Behind a clean bench's fan compartment is a removable panel. Its seal must keep unfiltered air from leaking in past the prefilter, at 70 Pa of suction, and must also shut off an electrical bay inside the same opening.

In mm, x from the bench's centre, z from the floor:
- Opening: x ±530, z 175 to 700. The steel round it is flat, and 25 wide along the top.
- Panel screws: 22, evenly spaced on a rectangle of 1084 x 549 centred at z 437.5, eight along each long side and five up each short side, corners included. Each passes through a round spacer, 10 in diameter and 3 long, which sets the gap between panel and cabinet.
- The panel hangs on two 4 mm pins at x ±340, z 712.
- The bay's walls end level with the cabinet's rear face, as edges 1.2 thick: one at x 280 up to z 420, one at z 420 from there to x 530.

The panel comes off for service and goes back with the same seal. 300 a year.

One flat piece does both jobs: a large loop round the opening and a small one round the bay, sharing a corner. Strips laid separately would leave butt joints where the loops meet, and those leak.

It is soft closed-cell foam, 5 mm thick. The spacers stop the panel at 3 mm, so the squeeze is 40% however hard the screws are turned. It is laser cut from sheet, which needs no die of 1100 x 565 mm.

The strips are 16 mm wide and centred on the screws. That leaves 3.3 mm of foam on each side of a spacer hole, so the seal is not broken there. It also fits the 25 mm of steel above the opening. Over the bay's thin edges the same width allows the panel to sit a few millimetres off.

The spacer holes are 9.4 mm, 0.6 mm under the spacer's size. The foam grips all 22 spacers while the panel is hung. Two 5 mm holes clear the pins.

The model, in build123d:

```python
"""Service gasket, lying flat as seen from behind the bench.

The origin is the centre of the screw rectangle, at x 0, z 437.5 in the brief.
Here x runs against the brief's x, so the bay's loop is at -x; y is the brief's z,
and z points out of the cabinet's back, from the face that seals on the steel.
"""

from build123d import *

LIP = 20
WIDTH, LEG_W = 1200, 70
KNEE = WIDTH / 2 - LEG_W
BACK_Y = 816
DECK_Z = 725
ROOF_Z = 1579
SILL_Z, DECK_LIP = 175, 25  # edges of the service opening
FOAM_T = 5
FOAM_W = 16
FOAM_R = 3
STOP_D = 10
GRIP_X = 340
SCREW_IN = LIP - FOAM_W / 2
BAY_X = 280
BAY_Z = 420
CLEAR = {3: 3.4, 4: 5, 6: 7}
REAR = Rot(90, 180, 0)


def seats(facing, points):
    """Places on a face; their z points out of it."""
    return [Pos(*p) * facing for p in points]


def lifted(places, height):
    return [at * Pos(0, 0, height) for at in places]


def rim(size, across, up):
    """Screws round a panel: the two rows, the column at -x and the column at +x."""
    w, h = size
    rows = [Pos(w * (i / (across - 1) - 0.5), y) for y in (-h / 2, h / 2) for i in range(across)]
    return [rows] + [[Pos(x, h * (j / (up - 1) - 0.5)) for j in range(1, up - 1)] for x in (-w / 2, w / 2)]


BACK_AT, SERVICE_AT = seats(REAR, [(0, BACK_Y, (DECK_Z + ROOF_Z) / 2), (0, BACK_Y, (SILL_Z + DECK_Z - DECK_LIP) / 2)])
BACK_RIM = (WIDTH - 2 * SCREW_IN, ROOF_Z - DECK_Z - 2 * SCREW_IN)
SERVICE_RIM = (2 * KNEE + 2 * SCREW_IN, DECK_Z - DECK_LIP - SILL_Z + 2 * SCREW_IN)
SERVICE_ROW = 8
SERVICE_HOLES = rim(SERVICE_RIM, SERVICE_ROW, 5)
BACK_PINS, SERVICE_PINS, BACK_GRIPS, SERVICE_GRIPS = [[Pos(-GRIP_X, y), Pos(GRIP_X, y)] for y in (BACK_RIM[1] / 2, SERVICE_RIM[1] / 2, 60, 120)]


def pierce(places, d):
    with Locations(*places):
        Cylinder(d / 2, 8, mode=Mode.SUBTRACT)


def frame(size, width, t):
    """A flat gasket about a rectangular middle line."""
    with BuildPart() as gasket:
        with BuildSketch():
            RectangleRounded(size[0] + width, size[1] + width, FOAM_R)
            RectangleRounded(size[0] - width, size[1] - width, FOAM_R, mode=Mode.SUBTRACT)
        extrude(amount=t)
    return gasket.part


def pierce_gasket(holes, pins):
    pierce(lifted(sum(holes, []), FOAM_T / 2), STOP_D - 0.6)
    pierce(lifted(pins, FOAM_T / 2), CLEAR[4])


x, y, _ = (SERVICE_AT.inverse() * Pos(BAY_X, BACK_Y, BAY_Z)).position
w, h = x + SERVICE_RIM[0] / 2, y + SERVICE_RIM[1] / 2
with BuildPart() as gasket:
    add(frame(SERVICE_RIM, FOAM_W, FOAM_T))
    with Locations((x - w / 2, y - h / 2)):
        add(frame((w, h), FOAM_W, FOAM_T))
    pierce_gasket(SERVICE_HOLES, SERVICE_PINS)

result = gasket.part
```
